Pressed with one finger, this piece must draw the bolt of a distribution board's door and then offer an edge to pull. It rocks on an upright 2 mm pin in a pocket 31.8 mm high, 12.1 mm wide on the pressed side of the pin's axis and 18.1 mm on the other; the surrounding face is 3.5 mm ahead of the axis, two rest ribs on the wide side 1.5 mm ahead, and the floor 2.5 mm behind, or 3.5 mm at the pressed end. Through the floor it must reach two slots in the bolt, 2.7 mm wide, 4.8 mm above and below the middle, whose driven edges lie 8.25 mm to the pressed side and 5.65 to 10.05 mm behind the axis, and draw it at least 1.8 mm toward the pin against 1.7 to 4.3 N, for at most 15 N; 60,000 a year, indoors.

A rocking plate can do both jobs: one side goes in and draws the bolt while the other comes out as a handle. The rest ribs and the surrounding face leave 2 mm for its thickness. It reaches 11.2 mm from the pin on the pressed side and 17.2 on the other.

The pressed edge meets the floor at about 25°. By then the bolt has moved 3.9 mm, and the far edge stands about 7 mm proud. The pressed edge swings 0.4 outward on the way, so I leave 0.9 beside it.

Two fingers behind the plate push the bolt. With a fingertip 8 mm from the pin, the press is at most 4.3 × 10 / 8 = 5.4 N before friction. The fingers are 2.6 by 2.4 at the root, so bending gives at most 4.3 / 2 × 11.6 / 2.7 = 9 MPa, which ABS carries easily.

Plate, fingers and two pin eyes are one moulding in flame-retardant ABS; only the eyes' 2.2 mm holes need side cores. The eyes are 4.6 across and clear the floor by 0.2.

CAD program (OpenSCAD, mm):

```openscad
// Latch button.

$fn = 96;

WALL = 2;
DRAFT = 0.5;
SIDES = [1, -1];
FACE_Y = -7;
BUTTON = [28.4, 31];
CORNER_R = 1;
CHAMFER = 0.5;
PIVOT_X = -3;
PIVOT_Y = -5.5;
PIVOT_D = 2;
HUB_D = 4.6;
FINGER_X = -11.3;
FINGER_Y = 5.2;
FINGER_Z = 4.8;
FINGER_W = 2.4;
eps = 0.01;

// Stands children on the x-z plane at depth y, with their height toward -y, facing the room.
module depth(y) {
    translate([0, y, 0]) rotate([90, 0, 0]) children();
}

// Plate with rounded corners and a chamfer around its outer face
module plate() {
    depth(FACE_Y)
        hull()
            for (x = SIDES, y = SIDES)
                translate([x * (BUTTON[0] / 2 - CORNER_R), y * (BUTTON[1] / 2 - CORNER_R), 0]) {
                    cylinder(r = CORNER_R, h = WALL - CHAMFER);
                    translate([0, 0, WALL - CHAMFER])
                        cylinder(r1 = CORNER_R, r2 = CORNER_R - CHAMFER, h = CHAMFER);
                }
}

module eye() {
    translate([PIVOT_X, PIVOT_Y, 0])
        cylinder(d = HUB_D, h = WALL, center = true);
    translate([PIVOT_X - HUB_D / 2, FACE_Y - eps, -WALL / 2])
        cube([HUB_D, PIVOT_Y - FACE_Y + eps, WALL]);
}

// Drafted finger: it widens from its tip to the plate.
module finger() {
    size = [FINGER_W, FINGER_W - 0.2];
    length = FINGER_Y - FACE_Y + eps;
    spread = 2 * length * tan(DRAFT);
    translate([FINGER_X - FINGER_W / 2, 0, 0])
        depth(FINGER_Y)
            linear_extrude(height = length, scale = [1 + spread / size[0], 1 + spread / size[1]])
                square(size, center = true);
}

difference() {
    union() {
        plate();
        // Two eyes for the pin, and two fingers that draw the bolt
        for (s = SIDES) {
            translate([0, 0, s * (BUTTON[1] - WALL) / 2]) eye();
            translate([0, 0, s * FINGER_Z]) finger();
        }
    }
    translate([PIVOT_X, PIVOT_Y, 0])
        cylinder(r = PIVOT_D / 2 + 0.1, h = BUTTON[1] + 2, center = true);
}
```
